Five mains-side power devices need cooling in a 1U power supply; 200,000 sinks a year. Datum: the sink's centre on the board's face, lengths along the air stream, positive toward the fan, in mm.

- Devices stand upright against it, back to back, screw holes 16 above the board. At +13: a bridge, 5 W, one side only. At -6.5: 1.5 W and 3 W. At -18: 4 W and 3 W. Bridge 20 high, the others 19.3. M3 screws; those of the pairs go right through to nuts.
- Two solder pins at ±20.5 carry it 4 above the board. Their knurled shanks are 2.1 across and go in 5 deep.
- Chokes up to 19 high stand on both sides.
- Room: ±30 along, ±20 across, 30.6 high.
- Air at 45 °C; the sink must stay under 100 °C.

The chokes leave floor space for little more than a plate, so the surface has to go above them. The section is a T: a 4.5 web between the devices, and a roof 2 thick whose underside, at 20.5, clears the bridge by 0.5. Eleven fins stand on the roof up to 30, 1.1 thick with 2.4 between them, lying along the air.

At 54 long the section's 266 perimeter gives, with the ends, about 0.015 m². With some 24 W/m²K that is 1 / (24 × 0.015) = 2.8 K/W, so 16.5 W adds 46 K and the sink reaches about 91 °C, to be tested.

It is 6063 aluminium, extruded because the section is constant, then sawn and drilled. The web is thick enough for nine turns of M3 under the bridge's screw, and for the 2.0 pin holes, which grip the knurls. The pairs have plain 3.4 holes.

The model, in FreeCAD:

```python
"""Primary heat sink."""

import FreeCAD as App
import Part
from FreeCAD import Vector

M3 = 3
CLEAR_M3 = 3.4
TALLEST = 30
TAB_Z = 16
SINK_L, SINK_WEB, SINK_LIFT, FIN_T, FIN_R = 54, 4.5, 4, 1.1, 0.4
ROOF_Z, ROOF_T, ROOF_FINS, ROOF_PITCH = 20.5, 2, 11, 3.5  # primary: a finned roof in front of the fan
PIN_D = 2
PIN_DEPTH = 5
PINS = [(-20.5, 0), (20.5, 0)]
PARTS = {"HS1": 51, "D1": 38, "Q2": 57.5, "Q3": 69}  # places along the board, which the sink runs along
TAPPED, PAIRED = ["D1"], ["Q2", "Q3"]


def sink_holes(devices):
    """Where the devices' screws meet the sink, along it."""
    return [PARTS["HS1"] - PARTS[device] for device in devices]


web = Part.makeBox(
    SINK_L, SINK_WEB, ROOF_Z - SINK_LIFT, Vector(-SINK_L / 2, -SINK_WEB / 2, SINK_LIFT)
)
roof_w = (ROOF_FINS - 1) * ROOF_PITCH + FIN_T
roof = Part.makeBox(SINK_L, roof_w, ROOF_T, Vector(-SINK_L / 2, -roof_w / 2, ROOF_Z))
fins = [
    Part.makeBox(
        SINK_L, FIN_T, TALLEST - ROOF_Z, Vector(-SINK_L / 2, -roof_w / 2 + i * ROOF_PITCH, ROOF_Z)
    )
    for i in range(ROOF_FINS)
]
sink = roof.multiFuse(fins + [web]).removeSplitter()
sink = sink.makeFillet(FIN_R, [e for e in sink.Edges if e.BoundBox.XLength > SINK_L / 2])

cutters = []
for devices, d in ((TAPPED, M3), (PAIRED, CLEAR_M3)):
    for x in sink_holes(devices):
        cutters.append(
            Part.makeCylinder(
                d / 2,
                SINK_WEB + 2 * FIN_R,
                Vector(x, SINK_WEB / 2 + FIN_R, TAB_Z),
                Vector(0, -1, 0),
            )
        )

for x, y in PINS:
    cutters.append(Part.makeCylinder(PIN_D / 2, PIN_DEPTH + 1, Vector(x, y, SINK_LIFT)))

result = sink.cut(cutters)
Part.show(result)
```
